We need the upright wall in front of the driver's feet on a forklift. It closes the cab toward the mast and carries the steering column's bracket. 120 a year.

Heights run up the line of the front pillars from their foot; widths are from the middle.

- Kick walls: their front edges meet the plate up to height 258; outer faces at 505 each side.
- Pillars: inner faces at 494. They stand from height 0 up, with their rear faces 1 mm ahead of the plate.
- Column bracket: welded on at height 632, from 30 to 170 on the left. The driver may pull on the wheel with 500 N. Separate ribs and a cross beam behind the bracket share the bending.
- Tilt cylinders: 96 in diameter, 438 out on each side. They pass through this plane and sweep heights 8 to 140. A 12 mm pressure hose lies along the top of each, and reaches height 154 when the mast is tilted fully back.
- Four 12 mm steering hoses go forward at about height 440, 73 to 118 left, and return at 72 with two mast leads near 90 right.

Indoor use, painted.

The plate has to join the two kick walls and still let cylinders and hoses through. It is laser-cut from 4.76 mm S235 and stays flat, because ribs and beam give the stiffness. The outline and both windows come from one cut.

It is 1,010 mm wide where it meets the kick walls. Above them it narrows to 984 mm, which leaves 2 mm to each pillar. Below height 165 it is only 760 mm wide: its edges at 380 mm stay 10 mm inside the tilt cylinders, and the step lies 25 mm above their highest sweep. The hoses on top of them set its height. A step at 150 would clear the cylinders by 10 mm, but with the mast fully back the hoses would run 4 mm into the plate, and its edge would chafe them through. At 165 the hoses have 11 mm. The ribs start at 160, so their designer is asked to start them 15 mm higher, at 175, where their lower ends still lie on the plate.

The steering hoses go forward through a 90 x 55 mm window and come back through one of 260 x 70 mm, which also passes the mast leads. The window corners are rounded. The long outer edges are broken with the grinder before painting, since hands meet them.

The part in FreeCAD (millimetres):

```python
"""Dash plate. In the frame of the front pillars."""

import math
import FreeCAD as App
import Part
from FreeCAD import Vector

T5 = 4.76
FORE = Vector(1, 0, 0)
KICK_Y = 500
DASH_BACK, DASH_TOP = -34.5, 665


def outline(points, x):
    """A face at x through (y, z) or (y, z, corner radius)."""
    corners, count = [], len(points)
    for k, p in enumerate(points):
        here = Vector(x, p[0], p[1])
        if len(p) < 3 or not p[2]:
            corners.append((here, None, here))
            continue
        back, ahead = ((Vector(x, *points[j % count][:2]) - here).normalize() for j in (k - 1, k + 1))
        half = back.getAngle(ahead) / 2
        reach = p[2] / math.tan(half)
        middle = here + (back + ahead).normalize() * (p[2] / math.sin(half) - p[2])
        corners.append((here + back * reach, middle, here + ahead * reach))
    edges = []
    for k, (start, middle, end) in enumerate(corners):
        if middle is not None:
            edges.append(Part.Arc(start, middle, end).toShape())
        following = corners[(k + 1) % count][0]
        if (following - end).Length > 1e-6:
            edges.append(Part.LineSegment(end, following).toShape())
    return Part.Face(Part.Wire(edges))


def rectangle(u0, u1, v0, v1, r=0):
    return [(u0, v0, r), (u1, v0, r), (u1, v1, r), (u0, v1, r)]


def both_halves(points):
    """An outline that is symmetric in its first coordinate, from its positive half."""
    return points + [(-p[0], *p[1:]) for p in points[::-1]]


def slab(start, end, points):
    """Extrudes an outline of (y, z) points along x."""
    return outline(points, start).extrude(FORE * (end - start))


plate = slab(DASH_BACK, DASH_BACK + T5, both_halves([(380, 10), (380, 165, 15), (KICK_Y + T5, 165), (KICK_Y + T5, 258), (492, 275), (492, DASH_TOP, 30)]))  # the step clears the tilt cylinders' hoses
plate = plate.cut(slab(DASH_BACK, DASH_BACK + T5, rectangle(-130, 130, 40, 110, 20)))  # way to the mast
plate = plate.cut(slab(DASH_BACK, DASH_BACK + T5, rectangle(55, 145, 415, 470, 15)))  # way to the steering unit

result = plate
Part.show(result)
```
